- One sheet of a 54 mm stator stack in a 3 kW servo motor; 108 in each, 648,000 a year.
- Inside it turns a ten-pole rotor, 118.4 mm across, at up to 3000 rpm (250 Hz). Each pole sends about 1.1 mWb through the stack. Air gap 0.8 mm. The rotor needs 108 sheets of its own.
- Twelve coils, one round each tooth, 39 turns of wire 1.22 mm over its enamel, wound by a needle from the bore. Film 0.25 mm thick insulates them.
- Outside is an aluminium frame with a 160.00 mm seat, put on at 180 °C. In service it reaches 110 °C, the stack 120 °C, and the fit has to hold 43 N m.
- Moulded end caps have a 2 mm peg on each tooth's centre line, 74.5 mm from the axis.
- Fixtures have to find the stack's angle from its rim.

The flux sets the widths. A 14 mm tooth carries 1.1 mWb over 54 mm of stack at 1.46 T. Half of it returns through the rim, which is 6.6 mm at its thinnest behind the slots, at 1.54 T. Both are comfortable for M400-50A, and 0.5 mm sheet limits eddy losses at 250 Hz.

The sheet is stamped as a closed ring in a progressive die, with the rotor's sheet taken out of the 120 mm bore first. A closed ring keeps that bore round, but the needle has to reach in from it, so each slot has a 4 mm mouth between shoes about 1.5 mm thick at their tips.

The rim is 160.22 mm across. When hot, the frame grows 0.34 mm and the stack 0.18, so some 0.07 mm of the 0.22 mm grip remains. A 4 mm notch in the rim, on a tooth's centre line, clocks the stack. Holes of 2.1 mm in the tooth roots take the caps' pegs.

CAD program (build123d, mm):

```python
"""Stator lamination."""

import math
from build123d import *

STATOR_GRIP = 0.22  # the frame is shrunk on at 180 C; with it at 110 C and the core at 120 C, 0.07 is left, which holds 9 kN and 700 N m
STATOR_D = 160
SLOTS = 12
SHEET = 0.5
STATOR_BORE, TOOTH_W, SHOE_X, YOKE_X, SLOT_MOUTH = 120, 14, 61.8, 71, 4
RIM_NOTCH_W, RIM_NOTCH_DEEP = 4, 1
FOOT_PEG_X = 74.5
FOOT_PEG_HOLE = 2.1
TOOTH_START = 180 / SLOTS  # degrees from the x axis, where a slot lies, to the first tooth's centre line


def outline(points, plane=Plane.XY):
    """A face through points (x, y), or (x, y, corner radius)."""
    with BuildSketch(plane) as face:
        with BuildLine():
            Polyline(*[p[:2] for p in points], close=True)
        make_face()
        for radius in sorted({p[2] for p in points if len(p) == 3}):
            spots = [p[:2] for p in points if p[2:] == (radius,)]
            fillet([v for v in face.vertices() if any(math.dist((v.X, v.Y), spot) < 1e-4 for spot in spots)], radius)
    return face.sketch


def slot_wall(inset=0.0):
    """A slot's wall about the x axis, from the tip of one shoe along flanks and yoke to the tip of the next."""
    beside = lambda x: tuple(Vector(x, TOOTH_W / 2 + inset).rotate(Axis.Z, -TOOTH_START))[:2]
    shoe = beside(SHOE_X + inset * math.tan(math.radians(45 - TOOTH_START / 2)))
    side = [(shoe[0], -SLOT_MOUTH / 2), shoe, beside(YOKE_X - inset)]
    return [*side, ((YOKE_X - inset) / math.cos(math.radians(TOOTH_START)), 0), *[(x, -y) for x, y in reversed(side)]]


def stator_slot(mouth=STATOR_BORE / 2 - 0.5):
    return outline([(mouth, -SLOT_MOUTH / 2), *slot_wall(), (mouth, SLOT_MOUTH / 2)])


def stator_rim(d):
    """With the notch that a key of the stacking and shrinking fixtures clocks it by."""
    with BuildSketch() as rim:
        Circle(d / 2)
        with PolarLocations(STATOR_D / 2, 1, TOOTH_START):
            Rectangle(2 * RIM_NOTCH_DEEP, RIM_NOTCH_W, mode=Mode.SUBTRACT)
    return rim.sketch


slot, rim = stator_slot(), stator_rim(STATOR_D + STATOR_GRIP)
with BuildPart() as lamination:
    with BuildSketch():
        add(rim)
        Circle(STATOR_BORE / 2, mode=Mode.SUBTRACT)
        with PolarLocations(0, SLOTS):
            add(slot, mode=Mode.SUBTRACT)
        with PolarLocations(FOOT_PEG_X, SLOTS, TOOTH_START):
            Circle(FOOT_PEG_HOLE / 2, mode=Mode.SUBTRACT)
    extrude(amount=SHEET)

result = lamination.part
```
